The plastic body shell of a small robot is screwed down at its four corners, where its skin is steep and curved. Each corner needs a support between frame and shell.

Datum: the frame plate's upper face, directly below the fixing point.
- The fixing point's seat is about 25 mm above the plate. It must look outward and about 23° upward, square to the skin.
- A rubber washer 8 mm in diameter lies between seat and shell. An M3 screw comes through from outside and is undone often.
- The plate has a 3.4 mm hole, 10 mm inboard of the seat's middle, for a screw from below.
- Load: 30 N sideways at the seat, when someone leans on the shell.
- Rain and dust.

Four are needed a year. Left and right corners are mirror images.

A slanted seat on a small block takes several set-ups to machine, but costs nothing extra in a printed part. For four pieces I choose sintered PA12, which is tough and needs no tool. The post is symmetrical about its own middle plane, so one form serves all four corners when turned.

The seat is a 9 x 9 mm face, just larger than the 8 mm washer. Behind it the body runs back over the plate's hole, so the foot is about 18 mm long and 9 mm wide. A sideways push of 30 N at 25 mm gives 750 N mm. Across the narrow way the foot's modulus is about 240 mm³, so the stress is 3 MPa.

Threads in nylon wear when a screw is undone often, so a 4 mm hole, 8 mm deep, takes a brass M3 insert. The foot screw stays put, so it cuts its own thread in a 2.3 mm hole.

CAD program (build123d, mm):

```python
"""Shell post."""

import math
from collections import namedtuple
from functools import cache
from build123d import *

THIN_PLATE = 4
MOUTH = 0.3
PITCH = {2.5: 0.45, 3: 0.5, 4: 0.7, 5: 0.8, 6: 1, 10: 1.5, 12: 1, 16: 1.5}
RAIL_TOP = 256
SHELL_HALF = 180
SHELL_WALL = 2.4
SHELL_FOOT = 250
PANEL_SLOPE, ROOF_Z = 0.1, 373  # the roof is flat round the panel: its slope, and its height above the origin
SHELL_ROWS = [  # y in the middle, y at the side, roof z, shoulder x and z, flare root x and z, lip x and z
    (-293, -260, 250, 120, 250, 148, 250, 184, 250),
    (-285, -246, 292, 120, 288, 146, 280, 187, 268),
    (-273, -230, 336, 120, 324, 145, 302, 190, 286),
    (-259, -213, 346, 126, 332, 148, 316, 190, 294),
    (-225, -188, 350.5, 134, 336, 152, 322, 190, 296),
    (-190, -160, 354, 138, 338, 155, 314, 190, 286),
    (-150, -134, 358, 140, 339, 159, 297, 187, 268),
    (-125, -120, 360.5, 141, 339, 158, 290, 171, 287),
    (-100, -100, 363, 141, 339, 158, 290, 171, 287),
    (-30, -30, 370, 142, 340, 159, 290, 171, 287),
    (10, 10, 374, 142, 341, 159, 290, 171, 287),
    (40, 40, 377, 142, 341, 159, 290, 171, 287),
    (95, 95, 375, 142, 342, 158, 290, 171, 287),
    (115, 108, 373, 142, 342, 158, 290, 171, 287),
    (140, 120, 371, 142, 343, 159, 299, 187, 268),
    (185, 152, 367, 141, 343, 155, 318, 190, 288),
    (225, 188, 360, 138, 340, 152, 322, 190, 296),
    (259, 213, 346, 126, 332, 148, 316, 190, 294),
    (273, 230, 336, 120, 324, 145, 302, 190, 286),
    (285, 246, 292, 120, 288, 146, 280, 187, 268),
    (293, 260, 250, 120, 250, 148, 250, 184, 250),
]
SHELL_SCREW_NEAR, PAD_THICK, PAD_SQUEEZE = (143, -258, 286), 1.5, 0.2
Z = Vector(0, 0, 1)
UP = (Align.CENTER, Align.CENTER, Align.MIN)
Bore = namedtuple("Bore", "kind d at along depth thread")


def drilled(d, at, along, depth):
    return Bore("drill", d, Vector(at), Vector(along), depth, None)


def core_of(d):
    return round(d - PITCH[d], 2)


def bore_out(holes):
    for hole in holes:
        with Locations(Plane(hole.at, z_dir=hole.along).location):
            Cylinder(hole.d / 2, hole.thread or hole.depth, align=UP, mode=Mode.SUBTRACT)
            if hole.kind in ("ream", "blind"):
                Cone(hole.d / 2 + MOUTH, hole.d / 2, MOUTH, align=UP, mode=Mode.SUBTRACT)
            if hole.kind == "blind":
                with Locations((0, 0, hole.depth)):
                    Cone(hole.d / 2, 0, hole.d / 2 / math.tan(math.radians(59)), align=UP, mode=Mode.SUBTRACT)
            if hole.kind == "ream":
                with Locations((0, 0, hole.depth - MOUTH)):
                    Cone(hole.d / 2, hole.d / 2 + MOUTH, MOUTH, align=UP, mode=Mode.SUBTRACT)
            if hole.thread:
                r = core_of(hole.d) / 2
                Cylinder(r, hole.depth, align=UP, mode=Mode.SUBTRACT)
                with Locations((0, 0, hole.depth)):
                    Cone(r, 0, r / math.tan(math.radians(59)), align=UP, mode=Mode.SUBTRACT)


def outline(points, mode=Mode.ADD):
    """A closed outline in the open sketch; a third number is that corner's radius."""
    face = Face(Wire.make_polygon([p[:2] for p in points]))
    for x, y, *radius in points:
        if radius and radius[0]:
            face = face.fillet_2d(radius[0], [face.vertices().sort_by_distance((x, y, 0))[0]])
    add(face, mode=mode)


def shell_section(y, y_side, roof, shoulder_x, shoulder_z, root_x, root_z, lip_x, lip_z):
    full = min((roof - SHELL_FOOT) / 80, 1)
    half = [(30, roof), (60, roof), (88, roof), (shoulder_x - 14, shoulder_z + (roof - shoulder_z) * 0.4), (shoulder_x + 3, shoulder_z - 6 * full),
            (root_x - 3, root_z + 9 * full), (root_x + 3, root_z), (lip_x - 4, lip_z + full), (lip_x + 2, lip_z - 7 * full), (lip_x + 7, SHELL_FOOT - 10)]
    on_slope = abs(roof - ROOF_Z - PANEL_SLOPE * y) < 1e-6
    points = []
    for k, (x, z) in enumerate(half):
        sweep = (y_side - y) * (x / SHELL_HALF) ** 2
        points.append(Vector(x, y + sweep, z + PANEL_SLOPE * sweep * (on_slope and k < 3)))
    return [Vector(-p.X, p.Y, p.Z) for p in points[::-1]] + points


def blended(points):
    """The line with its corners rounded off."""
    for _ in range(2):
        cuts = [a + (b - a) * t for a, b in zip(points, points[1:]) for t in (0.25, 0.75)]
        points = [points[0], *cuts[1:-1], points[-1]]
    return points


@cache
def shell_net():
    """Sections of the outer skin: each a list of (point, outward normal)."""
    lines = [blended(list(line)) for line in zip(*(blended(shell_section(*row)) for row in SHELL_ROWS))]
    sections = list(zip(*lines))
    tangent = lambda line, k: line[min(k + 1, len(line) - 1)] - line[max(k - 1, 0)]
    return [[(p, tangent(section, i).cross(tangent(lines[i], j)).normalized()) for i, p in enumerate(section)] for j, section in enumerate(sections)]


@cache
def shell_screw():
    """Point and normal of the rear right fastener on the skin."""
    return min((spot for section in shell_net() for spot in section), key=lambda spot: (spot[0] - Vector(SHELL_SCREW_NEAR)).length)


POST_SCREW_BACK = 10


def post_seat():
    """The middle of the post's slanted face, and the level way in which it looks."""
    p, n = shell_screw()
    return p - n * (SHELL_WALL + PAD_THICK - PAD_SQUEEZE), Vector(n.X, n.Y, 0).normalized()


@cache
def make_shell_post():
    high, rise = post_seat()[0].Z - RAIL_TOP - THIN_PLATE, shell_screw()[1].Z
    run = math.sqrt(1 - rise ** 2)
    with BuildPart() as post:
        with BuildSketch(Plane.XZ):
            outline([(-16, 0), (4.5 * rise, 0), (4.5 * rise, high - 4.5 * run), (-4.5 * rise, high + 4.5 * run), (-16, high - 4, 3)])
        extrude(amount=4.5, both=True)
        bore_out([drilled(4, (0, 0, high), (-run, 0, -rise), 8), drilled(2.3, (-POST_SCREW_BACK, 0, 0), Z, 10)])
    return post.part


result = make_shell_post()
```
